Floor and socket wall of a benchtop pH meter. Millimetres from the front edge's middle at bench level (x right, y back).
- Close a shell of 164.5x195, R4.5, whose rim at z=7.7 is rebated to 162.3x192.8 up to z=9.5. Its 2.9 mm screw bosses end at (±71,28,11.5) and (±71,183,41).
- Carry a 126x76x1.6 board, underside z=10, rear edge y=191, drilled at x=-58, 0, 58 (y=120) and -41.5, -9, 33.5 (y=185). Its BNC socket stands out 21.2.
- Fill the shell's rear notch, 126.4 wide at its top, z=31.2. Openings (x,z): BNC Ø12.9 (-53,19.1); RCA Ø11 (-33,18.1); RS232 14x15 (-19,19.1); USB-B 13x12 (2,17.1); USB-A 15.5x8.5 (21,15.2); jack Ø7 (41,16.1); DC 10.5x13 (55,17.6).
- Take half a 220x66x2 plate flush underneath, centred on (82.5,70), screwed at (27.5,53) and (27.5,87).
- Feet put its underside at z=3.
- Bear hand-pushed plugs and ethanol. 3,000 yearly.

The tray closes the shell, fixes the board and frames seven sockets. That much detail at 3,000 a year calls for injection moulding, in ABS with 2.5 mm walls.

The socket panel belongs to the tray and not to the shell. The board can then be lowered in, slid back until its sockets enter the openings, given its BNC nut and screwed down while everything is still open. One slide in the mould forms the panel's back and its openings.

A lip 2.3 mm high enters the shell's rebate with 0.15 mm a side. Four hollow pillars rise to the shell's bosses, so the same short screws serve at the low front and the high rear. They are drafted and cored from below.

Six bosses, 4.5 mm high, carry the board. Over the joining plate's recess the floor steps up by 2 mm and so keeps its 2.5 mm. Two bosses there, up to z = 15, give the plate's screws their thread. Resistance to repeated ethanol wiping is still to be tested.

The model, in CadQuery:

```python
"""Meter tray."""

from math import radians, tan
import cadquery as cq

CASE_W, CASE_D, CASE_R, CASE_DRAFT = 164.5, 195, 4.5, 1.5
CASE_X = 82.5  # the joining plate's middle, from this tray's own
WALL = 2.5
FOOT_H = 3
FLOOR = FOOT_H + WALL
SEAM = 7.2
LIP_TOP = 9.5
SKIRT = 1.1
BOSS_D, PILOT = 6.4, 2.3  # for 2.9 screws
SMALL_BOSS_D, SMALL_PILOT = 5, 1.8  # for 2.2 screws
PILLAR_BORE, PILLAR_WALL = 7, 2  # wells for the case screws
METER_SCREWS = [(x, y, z) for x in (-71, 71) for y, z in ((28, 11.5), (183, 41))]
PLATE_W, PLATE_D, PLATE_T, PLATE_Y = 220, 66, 2, 70  # joining plate
PLATE_PITCH, PLATE_BOSS = (110, 34), 15
BOARD_T = 1.6
MAIN_Z = 10
MAIN_SCREWS = [(x, 120) for x in (-58, 0, 58)] + [(x, 185) for x in (-41.5, -9, 33.5)]  # the rear row stands between the sockets
REAR_W, REAR_TOP, REAR_Y = 126, 31, 194
SOCKETS = {"BNC": (-53, 7.5, 12.9), "RCA": (-33, 6.5, 11), "RS232": (-19, 7.5, 14, 15), "USB B": (2, 5.5, 13, 12),
           "USB A": (21, 3.6, 15.5, 8.5), "stirrer": (41, 4.5, 7), "DC": (55, 6, 10.5, 13)}  # x, height over the board, opening
UP = (True, True, False)


def lean(height, angle):
    return height * tan(radians(angle))


def drafted(points, d, bottom, top, draft):
    """Rounds of diameter d at their bottom, which widen upward by the draft."""
    return (
        cq.Workplane("XY", origin=(0, 0, bottom))
        .pushPoints(points)
        .circle(d / 2)
        .extrude(top - bottom, taper=-draft)
    )


def case_block(inset, start, end, draft):
    """The housing's plan, leaning in from start to end."""
    plan = (
        cq.Sketch()
        .rect(CASE_W - 2 * inset, CASE_D - 2 * inset)
        .vertices()
        .fillet(CASE_R - inset)
    )
    return (
        cq.Workplane("XY", origin=(0, CASE_D / 2, start))
        .placeSketch(plan)
        .extrude(end - start, taper=draft)
    )


def tray(screws):
    """A housing's floor."""
    plate_x = CASE_X - PLATE_PITCH[0] / 2
    floor = (
        case_block(0, SEAM, FOOT_H, 3)
        .faces("<Z")
        .edges()
        .fillet(1.2)
        .union(case_block(SKIRT + 0.15, SEAM, LIP_TOP, CASE_DRAFT))
        .cut(case_block(WALL, LIP_TOP, FLOOR, 1))
    )
    floor = floor.union(
        cq.Workplane("XY", origin=(CASE_X - PLATE_W / 4 - 2, PLATE_Y, FLOOR))
        .box(PLATE_W / 2, PLATE_D + 4, PLATE_T, centered=UP)
    ).cut(
        cq.Workplane("XY", origin=(CASE_X, PLATE_Y, FOOT_H))
        .box(PLATE_W + 0.6, PLATE_D + 0.6, PLATE_T, centered=UP)
    )
    bosses = [(plate_x, PLATE_Y + y * PLATE_PITCH[1] / 2) for y in (-1, 1)]
    floor = floor.union(drafted(bosses, BOSS_D, FLOOR, PLATE_BOSS, -1))
    floor = floor.cut(drafted(bosses, PILOT, FOOT_H, PLATE_BOSS, 0))
    for x, y, z in screws:
        flare = 2 * lean(z - FOOT_H, 0.7)
        floor = (
            floor.union(drafted([(x, y)], PILLAR_BORE + 2 * PILLAR_WALL + flare, FOOT_H + 1, z, -0.7))
            .cut(drafted([(x, y)], PILLAR_BORE + flare, FOOT_H, z - PILLAR_WALL, -0.7))
            .cut(drafted([(x, y)], 3.2, FOOT_H, z, 0))
        )
    return floor


def rear_panel():
    """The tray's socket panel."""
    x = REAR_W / 2
    panel = (
        cq.Workplane("XZ", origin=(0, REAR_Y, 0))
        .polyline([(-x - 1, FOOT_H + 1), (x + 1, FOOT_H + 1), (x, REAR_TOP), (-x, REAR_TOP)])
        .close()
        .extrude(WALL)
        .edges("|Y and >Z")
        .fillet(2)
    )
    section = (
        cq.Workplane("YZ")
        .polyline([(REAR_Y, FLOOR - 1), (REAR_Y, REAR_TOP), (REAR_Y - WALL + 0.4, REAR_TOP), (REAR_Y - WALL, FLOOR - 1)])
        .close()
        .extrude(CASE_W, both=True)
    )
    panel = panel.intersect(section)
    for x, height, *size in SOCKETS.values():
        opening = cq.Workplane("XZ", origin=(x, REAR_Y, MAIN_Z + BOARD_T + height))
        if size[1:]:
            opening = opening.rect(*size).extrude(WALL).edges("|Y").fillet(0.6)
        else:
            opening = opening.circle(size[0] / 2).extrude(WALL)
        panel = panel.cut(opening)
    return panel


result = (
    tray(METER_SCREWS)
    .union(rear_panel())
    .union(drafted(MAIN_SCREWS, SMALL_BOSS_D + 0.2, FLOOR, MAIN_Z, -1))
    .cut(drafted(MAIN_SCREWS, SMALL_PILOT, FLOOR - 1, MAIN_Z, 0))
)
```
